A push rod in a walking toy carries the swing of the front crank to the hind leg. Two per toy, 600,000 a year.

- Front: it turns on an eccentric 11.2 mm across, whose centre circles the crankshaft at 3 mm. A ring and a cap leave it 1.9 mm sideways.
- Rear: it takes the hind leg's pin, 5.6 mm across, 64.3 mm from the eccentric's centre, in a channel 8.8 mm high.
- About 40 mm behind the shaft a saddle guides it on both sides. At the top of its path the shank passes less than 0.5 mm under a bridge there and, on the right, under the end of the motor's cradle, 30 mm behind the shaft. At the bottom of its path it passes less than 0.3 mm over the saddle's floor. Elsewhere there is more room above and below.
- At 139 rpm it pushes and pulls in turn. The clutch limits the crank to 35 mN m, so about 12 N at mid-stroke, and more toward dead centre if the paw is held.
- A child who forces the paw at dead centre can pull with 177 N.
- It runs against plastic, greased once.

The 1.9 mm gap sets the thickness: 1.5 mm. The shank is 6 mm wide, and as a free strut of 64.3 mm it would buckle at π² × 2,800 × 1.69 / 64.3² = 11 N, just under the push. With the saddle the longest span is about 40 mm, and it takes some 30 N.

For the forced pull of 177 N the shank has 9 mm², or 20 MPa. The eyes are weaker. Their bores are 11.4 and 5.8, for a running fit of 0.2, with 1.3 mm of rim left. Two rims of 1.5 mm thickness make 3.9 mm², or 45 MPa, under acetal's 60. A push of that size would bow the link against its guides, which is to be tested. So is a paw held while the motor runs: in the last 23° before dead centre the crank's push passes 35 / (3 × sin 23°) = 30 N, with 3 × (1 − cos 23°) = 0.24 mm of stroke left.

Fillets of 3 mm lead from shank to eyes. The link is flat and parted at half its thickness, so it moulds quickly; acetal needs no bushes. Small lead-ins help it onto eccentric and pin.

CAD program (build123d, mm):

```python
"""Link."""

from build123d import *

PLAY = 0.2
LINK = 64.3
LINK_T = 1.5
ARM_PIN_D = 5.6
ECCENTRIC_D = 11.2
LINK_W = 6
LINK_EYE = 1.4


def bore(d, length, lead=0.2):
    """A hole along Z from 0, with a lead-in at each end."""
    with BuildPart() as part:
        with BuildSketch(Plane.XZ):
            r = d / 2
            Polygon((0, 0), (r + lead, 0), (r, lead), (r, length - lead), (r + lead, length), (0, length), align=None)
        revolve(axis=Axis.Z)
    return part.part


eyes = ((0, ECCENTRIC_D), (LINK, ARM_PIN_D))
with BuildPart() as part:
    with BuildSketch() as flat:
        with Locations((LINK / 2, 0)):
            Rectangle(LINK, LINK_W)
        for x, d in eyes:
            with Locations((x, 0)):
                Circle(d / 2 + LINK_EYE)
        fillet(flat.vertices().filter_by(lambda v: abs(abs(v.Y) - LINK_W / 2) < 0.01), 3)
    extrude(amount=LINK_T)
    for x, d in eyes:
        add(Pos(x, 0) * bore(d + PLAY, LINK_T), mode=Mode.SUBTRACT)

result = part.part
```
